A slide-on battery hangs on the rear of a polisher in a dock split down its middle plane, and this is the left half; its partner closes against it, with 60,000 of each a year. Measured up and forward from the axis of the battery's middle cell, the battery has rails 51.4 mm wide on a 43 mm neck, lying 31 to 34.5 mm forward, a stop shoulder 12.5 mm up, and a sprung hook 20 mm wide whose square top is 32.15 mm up and which reaches 37.5 mm forward. The dock sits in a window 40 mm wide, from 44 mm below to 36 mm above, in a 2.5 mm housing wall that leans 1° forward both ways from a seam 13 mm below the axis, where its outside lies 37.7 mm forward; between the halves it holds a contact block, 27.6 × 17.6 mm and 3 mm deep on the battery's side and 35.6 × 23 mm and 2.55 mm deep on the far side, centred 30 mm below. The battery may be tugged backward with 100 N.

The tug tries to open the lips that hold the rails, so I choose PA6-GF30. The lip is about 3.2 mm thick and overlaps the rail by 3.9 mm. If all 100 N hung on 10 mm of one lip, the 2.45 mm cheek beside it would see under 40 MPa. The rail has 0.15 mm of play at the side, and the slot's mouth flares to gather it.

Behind the 3 mm face plate, a groove grips the housing wall. The wall leans further over the 49 mm above the seam than over the 31 mm below, by 18 × tan 1° = 0.3 mm, so the groove narrows by 0.33 mm toward its foot and wedges at both ends.

Pockets for the rail, contact block and hook all open toward the split, so the half leaves a simple sideways mould. A boss on a thin web takes a 3 × 12 screw from the other half. Behind the flange the boss widens toward the split, but inside the 14 mm deep open back the side that faces the plate would then catch the mould's core by 14 × tan 0.5° = 0.12 mm. That side, up to the level of the flange's back, narrows toward the split by 0.5° instead, as the web does.

The model, in CadQuery:

```python
"""Left dock half. From the axis of the battery's middle cell, X points left out of the split, Y up and Z forward."""

import cadquery as cq

RIB_DRAFT = 0.5
PLAY = 0.2
GUIDE_PLAY = 0.15
SHOULDER = 21.5
DECK = 34.5
STOP_Y = 12.5
RAIL_W = 51.4
RAIL_T = 3.5
NECK_W = 43
RAMP_L = 4
RAMP_H = 1.5
LATCH_Y = 22
HOOK_W = 20
HOOK_Y = 32
DOCK_FACE, DOCK_GROOVE, DOCK_W, DOCK_NECK, DOCK_Y = 34.9, (37.9, 40.9), 56.6, 40, (-44, 36)
DOCK_WEDGE = 0.33  # the groove narrows by this toward its foot
DOCK_SCREW = (-12, 43.8)
DOCK_BOSS = (6.6, 3.2, 10, 2.5)  # outside, well, length and diameter of the hole
BLADE_Y = -30
BLOCK_W = 28
BLOCK_L = 18


def drafted(points, depth):
    """An outline in Y and Z extruded from the split along X. Its sides lean in by RIB_DRAFT."""
    return cq.Workplane("YZ").polyline(points).close().extrude(depth, taper=RIB_DRAFT)


def rect(y0, y1, z0, z1):
    return [(y0, z0), (y1, z0), (y1, z1), (y0, z1)]


def dock_frame():
    """The outside of a half: face plate with its rail cheek, neck and flange. The housings' leaning walls wedge in the groove: on the plate at the seam, on the flange at both ends."""
    (bottom, top), (front, back) = DOCK_Y, DOCK_GROOVE
    lip_z = DECK - 2 * RAIL_T
    plate = [(bottom - 4, DOCK_FACE), (top, DOCK_FACE), (top + 3, DOCK_FACE + RAMP_H), (top + 3, front), (bottom - 4, front)]
    cheek = rect(bottom - 4, STOP_Y, lip_z, front)
    neck = rect(bottom, top, front - 1, back + 1)
    flange = [(bottom, back - DOCK_WEDGE), (top, back), (top, back + 2.4), (bottom, back + 2.4)]
    return (
        drafted(plate, DOCK_W / 2)
        .union(drafted(cheek, DOCK_W / 2))
        .union(drafted(neck, DOCK_NECK / 2))
        .union(drafted(flange, DOCK_NECK / 2 + 4))
    )


def with_dock_boss(frame):
    boss, well, depth, _ = DOCK_BOSS
    y, z = DOCK_SCREW
    rib_h = z - DOCK_FACE - 1
    post = cq.Workplane("YZ", origin=(0, y, z)).circle(boss / 2).extrude(DOCK_NECK / 2, taper=RIB_DRAFT)
    # From the plate to the flange's back the mould's core forms the boss, so there it narrows toward the split
    core_side = drafted(rect(y - boss, y + boss, z - boss, DOCK_GROOVE[1] + 2.4), DOCK_W / 2)
    core_post = cq.Workplane("ZY", origin=(DOCK_NECK / 2, y, z)).circle(boss / 2).extrude(DOCK_NECK / 2, taper=RIB_DRAFT)
    post = post.cut(core_side).union(core_post.intersect(core_side))
    rib = (
        cq.Workplane("ZY", origin=(DOCK_NECK / 2, y, z - rib_h / 2))
        .rect(rib_h, 1.8)
        .extrude(DOCK_NECK / 2, taper=RIB_DRAFT)
    )
    screw_well = (
        cq.Workplane("YZ", origin=(depth, y, z))
        .circle(well / 2)
        .extrude(DOCK_W / 2 - depth, taper=-RIB_DRAFT)
    )
    return frame.union(post).union(rib).cut(screw_well)


(bottom, top), (front, back) = DOCK_Y, DOCK_GROOVE
lip_z = DECK - RAIL_T - 0.3
ramp_y = STOP_Y - RAMP_L - (DOCK_FACE - lip_z) * RAMP_L / RAMP_H  # where the ramp's line meets the face
mouth = [(ramp_y, DOCK_FACE), (STOP_Y + RAMP_L, lip_z - 2 * RAMP_H), (STOP_Y + RAMP_L, DOCK_FACE)]
pockets = [
    (rect(bottom - 9, STOP_Y + RAMP_L, lip_z, DOCK_FACE), RAIL_W / 2 + GUIDE_PLAY),  # rail slot
    (mouth, RAIL_W / 2 + GUIDE_PLAY),  # ramp at the end of the rail slot
    (rect(bottom - 9, STOP_Y + 1, SHOULDER, DECK - 1), NECK_W / 2 + 0.3),  # gap between the lips
    (rect(bottom + 2, top - 2, front - PLAY, back), DOCK_NECK / 2 - 2),  # slot for the contact block
    (rect(bottom + 2, top - 2, back - 1, back + 9), BLOCK_W / 2),  # open back
    (rect(BLADE_Y - BLOCK_L / 2 - 0.1, BLADE_Y + BLOCK_L / 2 + 0.1, DECK - 1.1, back - 0.9), BLOCK_W / 2),  # window for the blades
    (rect(LATCH_Y, HOOK_Y + 0.3, DECK - 1, back - 1), HOOK_W / 2 + 0.5),  # recess for the latch
]

part = dock_frame()
for outline, depth in pockets:
    part = part.cut(drafted(outline, depth))
part = with_dock_boss(part)

screw_hole = (
    cq.Workplane("YZ", origin=(0, *DOCK_SCREW))
    .circle(DOCK_BOSS[3] / 2)
    .extrude(DOCK_NECK / 2, taper=RIB_DRAFT)
)
result = part.cut(screw_hole)
```
